Two small slide switches sit inside a microphone's round body, and each needs a piece that brings its lever to the outside.

Distances are from the body's axis, heights from the lever's centre.

- The lever is 1.5 mm square, points outward and ends at 18.8. It moves 2 mm sideways. The switch's face is at 16.8.
- The body's wall lies between 21.5 and 22.5. Its notch is 7 mm wide, centred on the travel, and reaches from -2.1 to +2.4.
- A circuit board lies at -2.0 and ends at 18.0 from the axis; a metal ring lies at +2.4. Sideways there is 14 mm of room behind the wall.
- A fingertip works it with about 3 N.
- The inside shouldn't show through the notch at either end of the travel.
- Nothing may stick out beyond 24.2.
- 40,000 a year, two per microphone.

One ABS moulding does three jobs: it grips the lever, closes the notch and gives the finger something to push. Black hides the opening's depth.

The shutter behind the wall is 10.4 mm wide. With 1 mm of travel each way it still overlaps the 7 mm notch by 0.7 mm. It is 3.9 high, which leaves slits of about 0.15 mm at the notch's lower edge and 0.45 mm under the metal ring. Its outer face is curved to a 20.7 mm radius, so it stays about 0.5 mm clear of the wall even at the ends of the travel.

The nub is 3.8 by 3 mm and stands 0.9 mm proud, enough for a fingertip. At each end it stops 0.6 mm short of the notch's side, so the switch's own stops take the push.

At the back, a square socket 1.8 mm deep has four small ribs. They crush on the lever and hold without glue, even on one that is 0.1 mm undersize. A lever over 1.55 mm doesn't go in.

CAD program (FreeCAD, mm):

```python
"""Slider. Z points away from the microphone's axis; the curved shutter closes the notch from behind."""

import math

import FreeCAD as App
import Part
from FreeCAD import Vector

BODY_D = 45
NOTCH_W = 7
SLEEVE_BORE = 43
SWITCH_R = 15
SWITCH_SIZE = (3.6, 9, 3.5)
LEVER = 1.5
THROW = 2
SHUTTER_BACK = 18.9
SHUTTER_H = 3.9

back, foot = SHUTTER_BACK, SWITCH_R + SWITCH_SIZE[0] / 2 + 0.2
slope = math.tan(math.radians(1))
X, Y, Z = Vector(1, 0, 0), Vector(0, 1, 0), Vector(0, 0, 1)


def block(x, y, height, dx=0, dy=0):
    """Block on the XY plane, centred on Z; each side leans in by dx or dy at the top."""
    x, y = x / 2, y / 2
    wedge = Part.makeWedge(
        -x, 0, -y, -y + dy, -x + dx,
        x, height, y, y - dy, x - dx,
    )
    return wedge.rotated(Vector(), X, 90)


def nub(height):
    """Drafted block with round corners, standing on the XY plane."""
    x, y, r = NOTCH_W - THROW - 1.2, 3, 0.9
    d = height * slope
    cx, cy = x / 2 - r, y / 2 - r
    parts = [block(2 * cx, y, height, dy=d)]
    for px, py, angle in ((cx, cy, 0), (-cx, cy, 90), (-cx, -cy, 180), (cx, -cy, 270)):
        centre = Vector(px, py, 0)
        corner = Part.makeCone(r, r - d, height, centre, Z, 90)
        parts.append(corner.rotated(centre, Z, angle))
    return block(x, 2 * cy, height, dx=d).multiFuse(parts).removeSplitter().Solids[0]


shutter = block(NOTCH_W + THROW + 1.4, SHUTTER_H, 2, 2 * slope, 2 * slope)
shutter = shutter.translated(Vector(0, 0, back)).common(
    Part.makeCylinder(SLEEVE_BORE / 2 - 0.8, 10, Vector(0, -5, 0), Y)
)

knob_h = BODY_D / 2 + 0.9 - back
knob = nub(knob_h)
top_edges = [e for e in knob.Edges if e.CenterOfMass.z > knob_h - 0.001]
knob = knob.makeFillet(0.4, top_edges).translated(Vector(0, 0, back))
stem = nub(back - foot).rotated(Vector(), X, 180).translated(Vector(0, 0, back))

# crush ribs grip the lever
rib = Part.makeCylinder(0.3, 1.8, Vector(LEVER / 2 + 0.13, 0, foot))
ribs = [rib.rotated(Vector(), Z, angle) for angle in (0, 90, 180, 270)]
socket = block(LEVER + 0.05, LEVER + 0.05, 1.8).translated(Vector(0, 0, foot)).cut(ribs)

slider = shutter.multiFuse([knob, stem]).cut(socket).removeSplitter()

result = slider
Part.show(result)
```
